This is the buoyant base of an unmanned litter-collecting boat; 100 a year. Datum: x aft from midships, y from the centreline, z up from the lowest point.

- Float 78 kg at under 300 mm draught, from -5 to 50 °C.
- A basket leaves through the bow. Its gear fills z 6 to 300 and y ±316, widening to ±394 at x -688. Beams hang at z 300 from M5 screw pairs at x -560, -35 and 490, y ±262; the bow beam has a further M5 screw at x -560, y ±110.
- Two drives at y ±385 bolt to level faces at z 112, x 568 to 628, with free water below. Their leads enter through M16 sockets in these faces at x 598, y -362 and 408.
- Cell packs 72 wide at y ±404, x -164 to 190, z 42 to 297.
- Four 24 mm heat posts pass z 300 at x -170 and -50, y ±175.
- Four 12 mm bulkheads stand in the pontoons at x ±154, each with an arm that lies on the roof from y ±250 outward.
- Deck joint at z 344, M5 screws; some also hold the four handles and, at the corners, the roller plates.
- Lamps at x ±638, z 312; bow camera at y -50, z 318; transom fittings at y ±370 and 418, z 300; probe at x 600, y 0.
- A quay pushes a corner with 1,000 N, on a roller plate under the flange that bears on the hull's wall through a chock.

The basket's passage and the low drives call for two pontoons joined by a roof. I rotomould it in HDPE, 6 mm thick, because one shell then has no seams under water and takes knocks.

The roof is at z 300 and the tunnel walls at y ±321, 5 mm clear of the gear. Forward of x -400 they flare to ±404 for the basket's wings. The stern rises from x 313 to a level face at z 112 for the drives. The pontoons are full at the bilge, with keels 95 mm wide, to carry the mass at a small draught.

Walls lean 1 to 5° so the shell leaves its mould. Outer edges have 14 mm radii and the flange root 16 mm, so powder fills them evenly. The flange is 46 mm wide, with 6.6 mm holes for the M5 screws because polyethylene grows with heat. A moulded wall varies, so the post seats are routed to 4.6 mm from the outer face.

Between the edge's radius and the flange root, the bow wall is flat for only 9 mm at the camera, and the camera's gasket is 16 mm across. The gasket alone may leak there, so the camera's M12 x 1 thread is cut in the wall and taped as well. The hole is drilled 11 mm for this; a plain 12 mm hole would leave no plastic to cut the thread in.

CAD program (build123d, mm):

```python
"""Hull."""

import functools
import math
from build123d import *

WALL, DECK_WALL = 6, 5.2
FLANGE_Z, FLANGE_W, FLANGE_CORNER = 338, 46, 34
SEAL_GAP = 3
DECK_Z = FLANGE_Z + WALL + SEAL_GAP
DECK_TOP = DECK_Z + DECK_WALL
BEAM_HALF, STEM_X, STEM_Y, BOW_X, STERN_X = 490, -711, 450, -603, 715  # plan at the flange
SIDE_R = (STEM_X ** 2 + (BEAM_HALF - STEM_Y) ** 2) / (2 * (BEAM_HALF - STEM_Y))
BOW_R = (STEM_Y ** 2 + (BOW_X - STEM_X) ** 2) / (2 * (BOW_X - STEM_X))
SIDE_DRAFT = 2
BOW_RAKE = 2.5
STERN_RAKE = 5
EDGE_R = 14
ROOT_R = 16
CHINE_Z = 80
INNER_CHINE_Z, KEEL_IN, KEEL_OUT = 35, 345, 440  # full bilges keep the mouth about 125 clear of the water
ROOF_Z, TUNNEL_Y, TUNNEL_R, TUNNEL_DRAFT = 300, 321, 11, 1  # tunnel amidships
FACED_WALL = 4.6  # seats in the roof are routed to this, from the moulded face, whatever wall the powder has left
FACED_Z = ROOF_Z + FACED_WALL
MOUTH_X, MOUTH_Y, MOUTH_R, ENTRY_END = -690, 404, 35, -400  # the tunnel flares to the stems
STEM_KEEL_IN, STEM_KEEL_OUT = 419, 432
FOREFOOT_X, FOREFOOT_Z, FOREFOOT_R = -592, 108, 110
CUT_UP_Z, CUT_UP_FROM, CUT_UP_TO, CUT_UP_R = 112, 313, 545, 30  # raised stern over the thruster
M5_FREE = 5.5
M6_FREE = 6.6
PILOT_29 = 2.3
BOLT_OUT = 22  # bolt line, outside the flange's root line
SIDE_BOLTS, END_BOLTS, CORNER_BOLT_Y, BOW_CORNER_BOLT_X = (-416, 111, 386), 146, 402, (-677, -582)
HANDLE_X = (-239, 583)
HANDLE_BOLTS = 176
LAMP_X = 638
LAMP_Z = 312
LAMP_SCREWS = 80
CAMERA_Y = -50
CAMERA_Z = 318
CAMERA_CORE = 11  # for an M12 x 1 thread, cut in the wall and taped, since the flat is narrower than the gasket
STUB_HOLE = 8.5
BUTTON_HOLE = 22.5
BEAM_X = (-560, -35, 490)
ANCHOR_Y = 262
ANCHOR_SCREWS = 20
BOW_BEAM_BOLT_Y = 110
THRUSTER_Y = 385
LEAD_SIDE = 23
LEAD_X = 598
PLATE_BOLT_X = (568, 628)
PLATE_BOLT_Y = 30
PACK_SCREW_X = 154
BULKHEAD_T = 12
BULKHEAD_ARM_Y = 250
GROOVE_W, GROOVE_FROM, GROOVE_L, GROOVE_R = BULKHEAD_T + 0.4, BULKHEAD_ARM_Y - 6, 80, 5.5  # a blind groove in the roof locates the arm
DRAIN_X, DRAIN_UP, DRAIN_HOLE = 270, 22, 16.5  # up the inner bilge from the keel
BOX_X = -110
POST_X = 60
POST_Y = 175
POST_ROOF_HOLE, POST_SEAT_D = 27, 44  # the roof grows under the posts
SOCKET_HOLE = 12.2
PROBE_X = 600
HOLDER_BOLT_Y = 40
TRANSOM_Y, TRANSOM_Z, VENT_Y = 370, 300, 418
SIDES = (-1, 1)  # port, starboard


def sin(a):
    return math.sin(math.radians(a))


def cos(a):
    return math.cos(math.radians(a))


def tan(a):
    return math.tan(math.radians(a))


def side_y(x, out=0.0):
    """Half breadth at x of the flange's root line, moved outward by out."""
    return BEAM_HALF - SIDE_R + math.sqrt((SIDE_R + out) ** 2 - x * x)


def bow_x(y, out=0.0):
    return BOW_X - BOW_R + math.sqrt((BOW_R - out) ** 2 - y * y)


def plan(z, side, bow, stern, corner):
    """The boat's outline: bowed sides, hollow bow and straight stern, each moved outward."""
    x, aft = STEM_X, STERN_X + stern
    for _ in range(20):
        y = side_y(x, side)
        x = bow_x(y, bow)
    with BuildSketch(Plane.XY.offset(z)) as outline:
        with BuildLine():
            ThreePointArc((x, -y), (0, -side_y(0, side)), (aft, -side_y(aft, side)))
            Line((aft, -side_y(aft, side)), (aft, side_y(aft, side)))
            ThreePointArc((aft, side_y(aft, side)), (0, side_y(0, side)), (x, y))
            ThreePointArc((x, y), (bow_x(0, bow), 0), (x, -y))
        make_face()
        if corner:
            fillet(outline.vertices(), corner)
    return outline.sketch


def rim(z, out):
    """An outline parallel to the flange's edge."""
    return plan(z, out, out, out, max(FLANGE_CORNER + out - FLANGE_W, 8 + out / 2))


def shifted(points, gaps):
    """A chain of straight lines, each moved to its left by its gap."""
    lines = []
    for a, b, gap in zip(points, points[1:], gaps):
        way = (Vector(b) - Vector(a)).normalized()
        lines.append((Vector(a) + Vector(-way.Y, way.X) * gap, way))
    corners = [p + u * ((q - p).cross(v).Z / u.cross(v).Z) for (p, u), (q, v) in zip(lines, lines[1:])]
    return [(p.X, p.Y) for p in (lines[0][0], *corners, lines[-1][0] + Vector(points[-1]) - Vector(points[-2]))]


def corner_arc(before, at, after, radius):
    """Start, middle and end of the arc that rounds a corner."""
    at = Vector(at)
    a, b = (Vector(before) - at).normalized(), (Vector(after) - at).normalized()
    half = math.acos(a.dot(b)) / 2
    return at + a * radius / math.tan(half), at + (a + b).normalized() * (radius / math.sin(half) - radius), at + b * radius / math.tan(half)


def rounded(points, radii):
    """A closed outline through the corners, each with its radius."""
    arcs = [corner_arc(points[k - 1], p, points[(k + 1) % len(points)], r) for k, (p, r) in enumerate(zip(points, radii))]
    edges = []
    for arc, following, radius in zip(arcs, arcs[1:] + arcs[:1], radii):
        if radius:
            edges.append(Edge.make_three_point_arc(*arc))
        edges.append(Edge.make_line(arc[2], following[0]))
    return Wire(edges)


def outline_face(points, radii):
    face = Face(rounded(points, radii if isinstance(radii, list) else [radii] * len(points)))
    return face if face.normal_at().Z > 0 else -face


def seat(origin, normal=(0, 0, 1)):
    """The place of a screw or fitting whose axis is the normal."""
    return Plane(origin=origin, z_dir=normal).location


def lifted(place, by):
    return place * Pos(0, 0, by)


def drills(holes, depth=WALL):
    """Drill bodies for a list of (place, diameter), through a wall under the place."""
    return [lifted(place, -depth - 1) * Solid.make_cylinder(d / 2, depth + 2) for place, d in holes]


def flange_bolts():
    return [(x, s * side_y(x, BOLT_OUT)) for s in SIDES for x in SIDE_BOLTS] + [(x, s * END_BOLTS) for s in SIDES for x in (bow_x(END_BOLTS, BOLT_OUT), STERN_X + BOLT_OUT)]


def handle_place(x, s):
    """A handle stands on the chord between its two bolts."""
    a, b = (Vector(end, s * side_y(end, BOLT_OUT), DECK_TOP) for end in (x - HANDLE_BOLTS / 2, x + HANDLE_BOLTS / 2))
    return Plane(origin=(a + b) / 2, x_dir=b - a, z_dir=(0, 0, 1)).location


def handle_bolt(x, s, end):
    at = (handle_place(x, s) * Pos(end * HANDLE_BOLTS / 2, 0)).position
    return at.X, at.Y


def roller_plate_bolts(stern):
    """The three bolts of a starboard roller plate, from the boat's end round to its side; aft, the last two are the handle's."""
    if stern:
        return [(STERN_X + BOLT_OUT, CORNER_BOLT_Y), *(handle_bolt(HANDLE_X[1], 1, end) for end in (1, -1))]
    return [(bow_x(CORNER_BOLT_Y, BOLT_OUT), CORNER_BOLT_Y), *((x, side_y(x, BOLT_OUT)) for x in BOW_CORNER_BOLT_X)]


HANDLE_ONLY_BOLTS, SHARED_BOLTS = ([handle_bolt(x, s, end) for s in SIDES for end in (-1, 1)] for x in HANDLE_X)
CORNER_BOLTS = [(x, s * y) for s in SIDES for x, y in roller_plate_bolts(False) + roller_plate_bolts(True)[:1]]
FLANGE_HOLES = flange_bolts() + CORNER_BOLTS + HANDLE_ONLY_BOLTS + SHARED_BOLTS


def side_seat(x, s, z):
    """On the hull's side: z outward, x along the boat."""
    out = -(FLANGE_Z - z) * tan(SIDE_DRAFT)
    slope = x / (SIDE_R + out)
    way = Vector(slope, s * math.sqrt(1 - slope ** 2))
    return Plane(origin=(x, s * side_y(x, out), z), x_dir=(s * way.Y, -s * way.X, 0), z_dir=way * cos(SIDE_DRAFT) - Vector(0, 0, sin(SIDE_DRAFT))).location


def bow_seat(y, z):
    out = -(FLANGE_Z - z) * tan(BOW_RAKE)
    slope = y / (BOW_R - out)
    return seat((bow_x(y, out), y, z), Vector(-math.sqrt(1 - slope ** 2), -slope) * cos(BOW_RAKE) - Vector(0, 0, sin(BOW_RAKE)))


def transom_seat(y, z):
    return seat((STERN_X - (FLANGE_Z - z) * tan(STERN_RAKE), y, z), (cos(STERN_RAKE), 0, -sin(STERN_RAKE)))


def bilge_seat(x, s, up):
    """On a pontoon's inner bilge, so far up its slope from the keel."""
    slope = Vector(0, s * (TUNNEL_Y + (ROOF_Z - INNER_CHINE_Z) * tan(TUNNEL_DRAFT) - KEEL_IN), INNER_CHINE_Z).normalized()
    return seat(Vector(x, s * KEEL_IN) + slope * up, (0, -s * slope.Z, s * slope.Y))


LAMPS = [side_seat(end * LAMP_X, s, LAMP_Z) for s in SIDES for end in (-1, 1)]
LAMP_SCREW_SEATS = [lamp * Pos(end * LAMP_SCREWS / 2, 0) for lamp in LAMPS for end in (-1, 1)]
ANCHORS = [(x, s * ANCHOR_Y) for s in SIDES for x in BEAM_X]
ANCHOR_BOLTS = [(x + end * ANCHOR_SCREWS / 2, y) for x, y in ANCHORS for end in (-1, 1)]
BOW_BEAM_BOLTS = [(BEAM_X[0], s * BOW_BEAM_BOLT_Y) for s in SIDES]
HOLDER_BOLTS = [(PROBE_X, s * HOLDER_BOLT_Y) for s in SIDES]
PLATE_BOLTS = [(x, s * PLATE_BOLT_Y) for x in PLATE_BOLT_X for s in SIDES]
BULKHEAD_GROOVES = [(end * PACK_SCREW_X, s * (GROOVE_FROM + GROOVE_L / 2)) for s in SIDES for end in (-1, 1)]
POSTS = [(end * POST_X, s * POST_Y) for end in (-1, 1) for s in SIDES]  # about the middle of the electronics box that they carry
POST_AT = [(BOX_X + x, y) for x, y in POSTS]
THRUSTER_OUTLETS, PROBE_OUTLET = [seat((LEAD_X, s * THRUSTER_Y + LEAD_SIDE, CUT_UP_Z), (0, 0, -1)) for s in SIDES], seat((PROBE_X, 0, ROOF_Z), (0, 0, -1))
DRAINS = [bilge_seat(DRAIN_X, s, DRAIN_UP) for s in SIDES]
ISOLATOR_SEAT, CHARGE_SOCKET, VENT = (transom_seat(y, TRANSOM_Z) for y in (-TRANSOM_Y, TRANSOM_Y, VENT_Y))
CAMERA = bow_seat(CAMERA_Y, CAMERA_Z)
HULL_HOLES = [
    *((seat((x, y, ROOF_Z), (0, 0, -1)), M5_FREE) for x, y in ANCHOR_BOLTS + BOW_BEAM_BOLTS + HOLDER_BOLTS),
    *((seat((x, s * THRUSTER_Y + y, CUT_UP_Z), (0, 0, -1)), M5_FREE) for s in SIDES for x, y in PLATE_BOLTS),
    *((place, STUB_HOLE) for place in LAMPS), *((place, PILOT_29) for place in LAMP_SCREW_SEATS),
    *((place, DRAIN_HOLE) for place in DRAINS + THRUSTER_OUTLETS), (PROBE_OUTLET, SOCKET_HOLE), (VENT, SOCKET_HOLE), (CHARGE_SOCKET, 20.5), (ISOLATOR_SEAT, BUTTON_HOLE)]


def core_plan(z):
    return plan(z, *(-(FLANGE_Z - z) * tan(a) - EDGE_R / cos(a) for a in (SIDE_DRAFT, BOW_RAKE, STERN_RAKE)), 0)


def bottom_line(x, inset):
    """Half a section of the underside at x: roof, tunnel wall, inner chine, keel and outer bilge; and the tunnel's radius."""
    entry = max(0.0, (ENTRY_END - x) / (ENTRY_END - MOUTH_X))
    flare, slope = entry ** 2, 2 * entry * (MOUTH_Y - TUNNEL_Y) / (ENTRY_END - MOUTH_X)
    wall = TUNNEL_Y + (MOUTH_Y - TUNNEL_Y) * flare
    keel_in, keel_out = KEEL_IN + (STEM_KEEL_IN - KEEL_IN) * flare, KEEL_OUT + (STEM_KEEL_OUT - KEEL_OUT) * flare
    chine = side_y(x, -(FLANGE_Z - CHINE_Z) * tan(SIDE_DRAFT))
    corners = [(0, ROOF_Z), (wall, ROOF_Z), (wall + (ROOF_Z - INNER_CHINE_Z) * tan(TUNNEL_DRAFT), INNER_CHINE_Z), (keel_in, 0), (keel_out, 0), (3 * chine - 2 * keel_out + 6, 3 * CHINE_Z)]
    gaps = [inset, inset * math.hypot(1, slope), inset * math.hypot(1, 0.7 * slope), inset, inset]
    return shifted(corners, gaps), TUNNEL_R + (MOUTH_R - TUNNEL_R) * flare + inset


def at_height(a, b, z):
    """The (y, z) point of the line through a and b."""
    return a[0] + (b[0] - a[0]) * (z - a[1]) / (b[1] - a[1]), z


def tunnel_section(x):
    (_, roof, chine, keel, _, _), radius = bottom_line(x, EDGE_R)
    half = [roof, chine, at_height(chine, keel, 0)]
    return rounded([(x, y, z) for y, z in half] + [(x, -y, z) for y, z in half[::-1]], [radius, 0, 0, 0, 0, radius])


def bilge_section(x):
    keel, bilge = bottom_line(x, EDGE_R)[0][-2:]
    return Wire.make_polygon([(x, y, z) for y, z in (at_height(keel, bilge, 0), at_height(keel, bilge, 2 * CHINE_Z), (700, 2 * CHINE_Z), (700, 0))])


def hull_core():
    """The hull less its edge radius all round, with sharp edges; both of its skins are offset from this."""
    stations = range(-695, 710, 70)
    with BuildPart() as core:
        loft([core_plan(EDGE_R), core_plan(FLANGE_Z + 40)], ruled=True)
        add(Solid.make_loft([tunnel_section(x) for x in stations]), mode=Mode.SUBTRACT)
        bilge = Solid.make_loft([bilge_section(x) for x in stations])
        add([bilge, bilge.mirror(Plane.XZ)], mode=Mode.SUBTRACT)
        with BuildSketch(Plane.XZ):
            run = CUT_UP_TO - CUT_UP_FROM
            cut_up = shifted([(CUT_UP_FROM - run / 4, -CUT_UP_Z / 4), (CUT_UP_TO, CUT_UP_Z), (800, CUT_UP_Z)], [EDGE_R, EDGE_R])
            add(outline_face([*cut_up, (800, -40)], [0, CUT_UP_R + EDGE_R, 0, 0]))
            with Locations((FOREFOOT_X, FOREFOOT_Z)):
                Rectangle(150, 150, align=Align.MAX)
                Circle(FOREFOOT_R - EDGE_R, mode=Mode.SUBTRACT)
        extrude(amount=600, both=True, mode=Mode.SUBTRACT)
    return core.part.solid()


def inner_edges(part, z):
    """Round the opening of the flat face at this height."""
    return part.faces().filter_by(Plane.XY).filter_by(lambda face: abs(face.center().Z - z) < 0.01)[0].inner_wires()[0].edges()


@functools.cache
def hull_body(inset):
    with BuildPart() as body:
        skin = hull_core().offset_3d([], EDGE_R - inset, tolerance=0.001)
        add(Solid(Shell(skin.faces().sort_by(Axis((0, 0, 0), (3, 2, 1))))))
        extrude(rim(FLANGE_Z + inset, FLANGE_W + 30), 80)
        fillet(inner_edges(body.part, FLANGE_Z + inset), ROOT_R + inset)
    return body.part


with BuildPart() as hull:
    add(hull_body(0))
    add(hull_body(WALL), mode=Mode.SUBTRACT)
    extrude(rim(-1, FLANGE_W), FLANGE_Z + WALL + 2, mode=Mode.INTERSECT)
    add(drills([(Pos(x, y, FLANGE_Z + WALL), M6_FREE) for x, y in FLANGE_HOLES] + HULL_HOLES + [(CAMERA, CAMERA_CORE)]), mode=Mode.SUBTRACT)  # wide in the flange, since the hull grows more than the deck
    with BuildSketch(Plane.XY.offset(FACED_Z)):
        with Locations(*POST_AT):
            Circle(POST_SEAT_D / 2)
        with Locations(*BULKHEAD_GROOVES):
            RectangleRounded(GROOVE_W, GROOVE_L, GROOVE_R)
    extrude(amount=WALL, mode=Mode.SUBTRACT)
    with Locations(*((x, y, FACED_Z) for x, y in POST_AT)):
        Hole(POST_ROOF_HOLE / 2, WALL)

result = hull.part
```
